A yarn hardness tester senses how far a ball is pushed back. We need the rod that carries this movement from the ball to the sensor and spring. Heights are from the rod's lower end.

- Ball: tapped M3, 5.5 mm deep, its flat at 4.5 mm. Its height is set by turning it, then locked with a 1.5 mm thick M3 nut.
- Two bushes: bores 2.976 mm at the smallest, outer ends at 39 and 78 mm. The rod slides 3 mm in them, and is fitted from above, lower end first.
- Flange: 3.00 mm bore, from 78 to 87 mm, fixed on the rod.
- Sensor slider: 3.00 mm bore, from 87 to 113 mm, also fixed.
- Return spring: 3.4 mm inside, standing on the slider and needing to be centred.
- Load: up to 13.5 N along the rod.
- Weight: at most 0.07 N, since 0.075 N is one point on the scale.
- Damp, linty air, no oil; 3,000 a year.

This rod must slide freely at one end and grip two parts at the other, so it has two ground diameters. It is turned from 303 stainless, which stays clean in damp air without oil.

The lower 81 mm is ground to 2.95 mm, which runs in the bushes. The M3 thread covers the first 8 mm, and its crests are ground to the same size; at a full 3.00 mm they wouldn't pass the 2.976 mm bores.

Above that, a short taper leads up to 3.03 mm, which holds flange and slider by 0.03 mm of interference. The step lies inside the flange, clear of the upper bush. The rod ends 2 mm above the slider, and this stub centres the spring.

It weighs 0.80 cm³ x 8.0 = 6.4 g, or 0.063 N. A 4 mm rod would add 0.05 N, two thirds of a point between upright and level use. Strength isn't the limit: 13.5 N on the thread's 4.5 mm² core is 3 MPa.

The part in CadQuery (millimetres):

```python
"""Shaft."""

import cadquery as cq

STROKE = 2.5
FACE_Z = STROKE
EDGE = 0.3  # chamfer on turned edges
PLATE_H = 7.3
BODY_H = 20.7
BODY_TRAVEL = 2.5
BODY_Z = FACE_Z + PLATE_H + BODY_TRAVEL
STEM_Z = BODY_Z + BODY_H
STEM_L = 49
BUSH_RIM_H = 1
SHAFT_D, SHAFT_PLAY, SHAFT_TIGHT = 3, 0.05, 0.03  # the bushes close by 0.02 when pressed in; flange and slider are pressed on
SHAFT_Z = 5
FLANGE_Z = STEM_Z + STEM_L + BUSH_RIM_H
FLANGE_H = 9
FLANGE_GRIP = 6
SLIDER_Z = FLANGE_Z + FLANGE_H
SLIDER_L = 26
SPIGOT_L = 2
SHAFT_L, JOURNAL_L = SLIDER_Z + SLIDER_L + SPIGOT_L - SHAFT_Z, SLIDER_Z - FLANGE_GRIP - SHAFT_Z

journal, seat = SHAFT_D - SHAFT_PLAY, SHAFT_D + SHAFT_TIGHT

result = (
    cq.Workplane("XZ")
    .polyline([
        (0, 0),
        (journal / 2, 0),
        (journal / 2, JOURNAL_L),
        (seat / 2, JOURNAL_L + 1),
        (seat / 2, SHAFT_L),
        (0, SHAFT_L),
    ])
    .close()
    .revolve(360, (0, 0, 0), (0, 1, 0))
    .faces("<Z or >Z")
    .edges("%CIRCLE")
    .chamfer(EDGE)
)
```
